- Carries a robot vacuum's drive wheel and turns it.
- z runs along the shaft, from the wheel toward the gearbox cover.
- Bushes: 6 mm bore, z -1.8 to 4.2; 3 mm bore, z 15.1 to 18.1, closed just beyond.
- Thrust washer: steel, 6 × 12 × 0.5 mm, between the larger bush and the gear, z 4.2 to 4.7.
- Gear: plastic, bore 6.9 mm, z 4.9 to 9.9, pressed on from the wheel's end.
- Wheel hub: hexagon socket 4.98 mm across flats, z -12.05 to -3.3, held by an M3 × 6 screw over two 0.5 mm washers.
- A neighbouring gear passes 3.2 mm from the axis between z 11.1 and 14.9.
- The shaft enters the housing from the cover's side, through the larger bush.
- Loads: 0.6 N m at stall; 18 N on the wheel at z -8, and 18 N sideways at 35 mm radius; 80 rpm.
- Quantity: 200,000 a year.

The steps rise from the wheel's end to a collar and fall again, which suits cold heading in C10C steel. Knurling, tapping and grinding the journals follow.

The hexagon is 5 mm across flats, so its corners measure 5.8 mm and pass the 6 mm bush. It ends at z -12.1, just proud of the hub's seat, so the screw tightens on steel and not on plastic. With the M3 thread inside, about 21 mm³ of torsion modulus remains: 600 / 21 = 29 MPa at stall.

The journals are 5.96 and 2.96 mm, for 0.04 mm of play. A 7 mm knurl, 4.8 mm long, is 0.1 mm larger than the gear's bore, and an 8.4 mm collar stops the gear at z 9.9.

Beyond the collar the shaft necks down to 4.6 mm, which clears the passing gear by 0.9 mm. The neck's shoulder stops 0.2 mm short of the small bush, and the gear 0.2 mm short of the thrust washer, which limits the end float to 0.4 mm in all.

The part in FreeCAD (millimetres):

```python
"""Output shaft."""

import math
import FreeCAD as App
import Part
from FreeCAD import Vector

LEAD_IN = 0.3
OUTPUT_HUB = (4.9, 9.9)
WHEEL_FACE = -0.5
HUB_BOSS_TOP = -2.8
WHEEL_BUSH, COVER_BUSH = (6, 10, 6), (3, 5, 3)  # ISO 2795: bore, outside (r7), length
BUSH_PLAY = 0.04
SHAFT_FLOAT = 0.2
COVER_BUSH_FOOT = 15.1
SHAFT_END, SHAFT_TIP, HEX_AF, HEX_CHAMFER = -12.1, 17.6, 5, 0.5  # the end stands just proud of the hub's seat, so that the screw tightens on steel
HEX_TOP = WHEEL_FACE + HUB_BOSS_TOP
KNURL_D = 7
KNURL_L = 4.8
COLLAR_D = 8.4
COLLAR_H = 0.6
NECK_D = 4.6
WHEEL_THREAD, THREAD_PITCH, WHEEL_THREAD_L, WHEEL_DRILL_L = 3, 0.5, 6, 7.5


def bore(diameter, mouth, end):
    """A straight hole along z."""
    return Part.makeCylinder(diameter / 2, end - mouth, Vector(0, 0, mouth))


def hexagon(across_flats, z):
    corner = across_flats / math.sqrt(3)
    points = [Vector(corner * math.cos(math.radians(60 * i)), corner * math.sin(math.radians(60 * i)), z) for i in range(6)]
    return Part.Face(Part.makePolygon(points + points[:1]))


def output_shaft_profile():
    """From the hexagon's top up: the shoulder, journal, knurl, collar, neck and the small journal."""
    big, small = (WHEEL_BUSH[0] - BUSH_PLAY) / 2, (COVER_BUSH[0] - BUSH_PLAY) / 2
    collar, shoulder = OUTPUT_HUB[1], COVER_BUSH_FOOT - SHAFT_FLOAT
    return [(0, HEX_TOP), (big, HEX_TOP),
            (big, collar - KNURL_L), (KNURL_D / 2, collar - KNURL_L + LEAD_IN), (KNURL_D / 2, collar),
            (COLLAR_D / 2, collar), (COLLAR_D / 2, collar + COLLAR_H), (NECK_D / 2, collar + COLLAR_H), (NECK_D / 2, shoulder), (small, shoulder),
            (small, SHAFT_TIP - LEAD_IN), (small - LEAD_IN, SHAFT_TIP), (0, SHAFT_TIP)]


points = [Vector(r, 0, z) for r, z in output_shaft_profile()]
shaft = Part.Face(Part.makePolygon(points + points[:1])).revolve(Vector(0, 0, 0), Vector(0, 0, 1), 360)

# the hexagon, its corners chamfered at the end by a 45 degree cone
hex_length = HEX_TOP - SHAFT_END
end_radius = HEX_AF / math.sqrt(3) - HEX_CHAMFER
flats = hexagon(HEX_AF, SHAFT_END).extrude(Vector(0, 0, hex_length))
flats = flats.common(Part.makeCone(end_radius, end_radius + hex_length, hex_length, Vector(0, 0, SHAFT_END)))
shaft = shaft.fuse(flats).removeSplitter()

shaft = shaft.cut(bore(WHEEL_THREAD, SHAFT_END, SHAFT_END + WHEEL_THREAD_L))
shaft = shaft.cut(bore(WHEEL_THREAD - THREAD_PITCH, SHAFT_END, SHAFT_END + WHEEL_DRILL_L))

result = shaft.removeSplitter()
Part.show(result)
```
